A server power supply, 86 x 195 x 38.5 mm, needs its lid. From the left front bottom corner (x right, y back, z up):

- Tray: left wall's outer face x 0.8, threads at y 69 and 183, z 11, 10 mm tabs up to z 38.3 at y 100 and 175. Right wall's inner face x 85; screws arrive at y 8, 80 and 183, z 31.5. Floor slots 5.8 x 1.2 at x 8 and 78, y 194.6. All case screws are M3x3.5, undercut countersunk, with 5 mm heads.
- Front frame: thread under the roof at (33.8, 6.2). Above the inlet (x 9.4 to 29.2, top z 32.4), and left of it from z 22 up, a 1 mm gap, y 0 to 1, needs closing. Round the fan the frame's face, y 0 to 1, rises to z 40 from x 41.5 to 82; its right corner takes y 0 to 2.
- Fan: x 42 to 82, y 2 to 30, up to z 40.
- Latch: 2.5 rivets at y 41 and 48, z 18; ears pass the left wall at y 10 to 18, 7 to 11 above and below z 18. Its leaf comes out at the front and swings in a window up to x 5.6, z 11 to 29.3, which must stay open.
- Earth fingers, 5.4 wide: x 19.3 and 30.3, y 29.6 to 43.
- Card edge: x 14 to 72, z 5 to 6.6, out at the back, where 4.4 l/s of air enters.
- Bay's key: needs a notch in the top rear edge, x 12.5 to 22.5, y 192 to 195, z 36.5 to 38.5.

It slides in a close bay. Yearly need: 300,000.

This lid closes the left side, roof and back, and lets air in without opening the shield. Galvanised steel of 0.8 mm, precoated, is stiff enough once folded on four sides, and a progressive die makes it at this volume.

The left wall laps outside the tray. On the right a flange reaches down to z 26.5 inside the tray's wall and carries three extruded collars for the screws. Everything else that enters from outside is countersunk, rivets included, so nothing catches in the bay.

The back folds down as a grille with 65 openings of 4.8 x 4 mm, about 1,230 mm2. Two 5 mm feet drop into the floor's slots and locate it without screws. Below z 8.5 it is open for the card edge, with 1 mm each side.

At the front a 0.8 mm lip slides into the 1 mm gap over the inlet. The roof is notched 0.5 mm clear of the fan. Over the first 1.5 mm from the front, the notch's left edge steps back another 0.3 mm, to x 41.2: a straight edge at x 41.5 would have no clearance to the frame's raised face, and the lid could bind there as it drops in. Two windows of 6.6 x 14.6 let the earth fingers out, and two in the left wall pass the latch's ears.

CAD program (FreeCAD, mm):

```python
"""Cover."""

import FreeCAD as App
import Part
from FreeCAD import Vector

WIDTH, LENGTH, HEIGHT = 86, 195, 38.5
BASE_T, COVER_T = 1, 0.8  # each sheet's inside bend radius is its thickness
EDGE_R = 0.5
WALL_SLOTS = (100, 175)
SLOT_L = 18
SIDES_END, FLANGE_Z = 189, 26.5
KEY_X, KEY_W = 17.5, 10
VENT, VENT_PITCH, VENT_COUNT, VENT_Z, GRILLE_Z = (4.8, 4), (6, 5.2), (13, 5), 22.3, 8.5
GRILLE_TABS = (8, 78)
GRILLE_TAB_W = 5
THREAD = 3
CSK_D = 5
CSK_HOLE = 3.9
COLLAR_H = 1
ROOF_SCREW = (33.8, 6.2)
LEFT_SCREWS, LEFT_SCREW_Z = (69, 183), 11
RIGHT_SCREWS, RIGHT_SCREW_Z = (8, 80, 183), 31.5
FAN = 40
FAN_DEPTH = 28
FAN_X = 62
FAN_GAP = 0.5
FACE_GAP = 0.3  # to the left edge of the front frame's raised face
GROMMET_LIP = 1
FAN_Y = BASE_T + GROMMET_LIP
INLET_X, INLET_Z = 19.3, 18.7
INLET_CUT = (19.8, 27.4)
INLET_GAP = 0.3
LATCH_Z = 18
CATCH_ROOT = 18
CATCH_TIP = 10
CATCH_WINDOW = (6.3, 11.5)  # above and below the leaf's middle
RIVETS = (41, 48)
RIVET_HOLE = 2.6
RIVET_HEAD = 3.7
WINDOW_X, WINDOW_Z, WINDOW_SEAM = 5.6, (11, 29.3), 22
FINGERS = (19.3, 30.3)
FINGER_WINDOW, FINGER_Y = (6.6, 14.6), 36.3
TONGUE_X = (14, 72)

X, Y, Z = Vector(1, 0, 0), Vector(0, 1, 0), Vector(0, 0, 1)


def block(x, y, z):
    """A block between three pairs of coordinates."""
    return Part.makeBox(x[1] - x[0], y[1] - y[0], z[1] - z[0], Vector(x[0], y[0], z[0]))


def rounded(solid, radius, axis, *sides):
    """A block with its edges along an axis filleted, or only those towards the given sides."""
    centre = solid.CenterOfMass
    edges = [
        e for e in solid.Edges
        if e.tangentAt(e.FirstParameter).cross(axis).Length < 1e-6
        and all((e.CenterOfMass - centre).dot(side) > 0 for side in sides)
    ]
    return solid.makeFillet(radius, edges)


def countersunk(point, direction, hole, head):
    """A hole through the sheet with a 90 degree countersink."""
    drill = Part.makeCylinder(hole / 2, COVER_T, point, direction)
    return drill.fuse(Part.makeCone(head / 2, 0, head / 2, point, direction))


t = COVER_T
bend, right = 2 * t, WIDTH - BASE_T
inlet_left, inlet_right = INLET_X - INLET_CUT[0] / 2 - INLET_GAP, INLET_X + INLET_CUT[0] / 2
lip = (BASE_T - t) / 2  # midway between the inlet's flange and the front frame

# roof and sides
sides = (0, SIDES_END)
cover = rounded(block((0, right), sides, (0, HEIGHT)), bend, Y, Z)
cover = cover.cut(rounded(block((t, right - t), sides, (0, HEIGHT - t)), t, Y, Z))
cover = cover.cut(block((right - t, right), sides, (0, FLANGE_Z)))

# room for the lip's bend, its reliefs, and slots for the tray's tabs
top = (HEIGHT - bend, HEIGHT)
cover = cover.cut(block((0, inlet_right), (0, lip + bend), top))
cover = cover.cut(block((inlet_right, inlet_right + t), (0, lip + bend + t / 2), top))
for y in WALL_SLOTS:
    cover = cover.cut(block((0, t + BASE_T + 0.2), (y - SLOT_L / 2, y + SLOT_L / 2), top))

# notch round the fan
notch = block(
    (FAN_X - FAN / 2 - FAN_GAP, FAN_X + FAN / 2 + FAN_GAP),
    (-1, FAN_Y + FAN_DEPTH + FAN_GAP),
    (0, HEIGHT),
)
cover = cover.cut(rounded(notch, EDGE_R, Z))
cover = cover.cut(block((FAN_X, WIDTH), (0, 2 * BASE_T), (0, HEIGHT)))

# step in the notch's left edge, clear of the front frame's raised face
face_left = FAN_X - FAN / 2 - FAN_GAP
cover = cover.cut(block((face_left - FACE_GAP, FAN_X), (0, 1.5 * BASE_T), (0, HEIGHT)))

# front lip
lip_x, lip_bottom = (bend, inlet_right), HEIGHT - 2 * bend
front = rounded(block(lip_x, (lip, 2 * bend), (lip_bottom, HEIGHT)), bend, X, Z, -Y)
front = front.cut(
    rounded(block(lip_x, (lip + t, 2 * bend), (lip_bottom, HEIGHT - t)), t, X, Z, -Y)
)
lip_y = (lip, lip + t)
for part in (
    front,
    block((t + 0.4, inlet_right), lip_y, (INLET_Z + INLET_CUT[1] / 2 + INLET_GAP, HEIGHT - bend)),
    block((t + 0.4, inlet_left), lip_y, (WINDOW_Z[1], HEIGHT - bend)),
    block((WINDOW_X, inlet_left), lip_y, (WINDOW_SEAM, HEIGHT - bend)),
):
    cover = cover.fuse(part).removeSplitter()

# rear grille
grille_x, grille_bottom = (2.6, WIDTH - 2.6), BASE_T + 0.2
grille = rounded(block(grille_x, (SIDES_END, LENGTH), (grille_bottom, HEIGHT)), bend, X, Z, Y)
grille = grille.cut(
    rounded(block(grille_x, (SIDES_END, LENGTH - t), (grille_bottom, HEIGHT - t)), t, X, Z, Y)
)
cover = cover.fuse(grille)
for x in GRILLE_TABS:
    tab = block((x - GRILLE_TAB_W / 2, x + GRILLE_TAB_W / 2), (LENGTH - t, LENGTH), (0.1, GRILLE_Z))
    cover = cover.fuse(rounded(tab, EDGE_R, Y))
cover = cover.removeSplitter()

rear = (LENGTH - 3, LENGTH)
vent = rounded(
    block((-VENT[0] / 2, VENT[0] / 2), rear, (-VENT[1] / 2, VENT[1] / 2)), EDGE_R, Y
)
vents = [
    vent.translated(Vector(
        WIDTH / 2 + (i - (VENT_COUNT[0] - 1) / 2) * VENT_PITCH[0],
        0,
        VENT_Z + (j - (VENT_COUNT[1] - 1) / 2) * VENT_PITCH[1],
    ))
    for i in range(VENT_COUNT[0])
    for j in range(VENT_COUNT[1])
]
cover = cover.cut(vents)
cover = cover.cut(
    rounded(block((TONGUE_X[0] - 1, TONGUE_X[1] + 1), rear, (0, GRILLE_Z)), EDGE_R, Y)
)
cover = cover.cut(block((KEY_X - KEY_W / 2, KEY_X + KEY_W / 2), rear, (HEIGHT - 2, HEIGHT)))

# windows for the earth fingers
for x in FINGERS:
    window = block(
        (x - FINGER_WINDOW[0] / 2, x + FINGER_WINDOW[0] / 2),
        (FINGER_Y - FINGER_WINDOW[1] / 2, FINGER_Y + FINGER_WINDOW[1] / 2),
        (HEIGHT - t, HEIGHT),
    )
    cover = cover.cut(rounded(window, EDGE_R, Z))

# windows for the catch
near, far = CATCH_WINDOW
for z in ((LATCH_Z + near, LATCH_Z + far), (LATCH_Z - far, LATCH_Z - near)):
    window = block((0, t), (CATCH_TIP - 0.6, CATCH_ROOT + 1), z)
    cover = cover.cut(rounded(window, EDGE_R, X))

# countersunk holes in the roof and the left side
cover = cover.cut(countersunk(Vector(*ROOF_SCREW, HEIGHT), -Z, CSK_HOLE, CSK_D))
for y in LEFT_SCREWS:
    cover = cover.cut(countersunk(Vector(0, y, LEFT_SCREW_Z), X, CSK_HOLE, CSK_D))
for y in RIVETS:
    cover = cover.cut(countersunk(Vector(0, y, LATCH_Z), X, RIVET_HOLE, RIVET_HEAD))

# extruded and tapped holes in the right flange
for y in RIGHT_SCREWS:
    screw = Vector(right, y, RIGHT_SCREW_Z)
    cover = cover.fuse(Part.makeCylinder((THREAD + t) / 2, t + COLLAR_H, screw, -X))
    cover = cover.cut(Part.makeCylinder(THREAD / 2, t + COLLAR_H, screw, -X))

result = cover.removeSplitter()
Part.show(result)
```
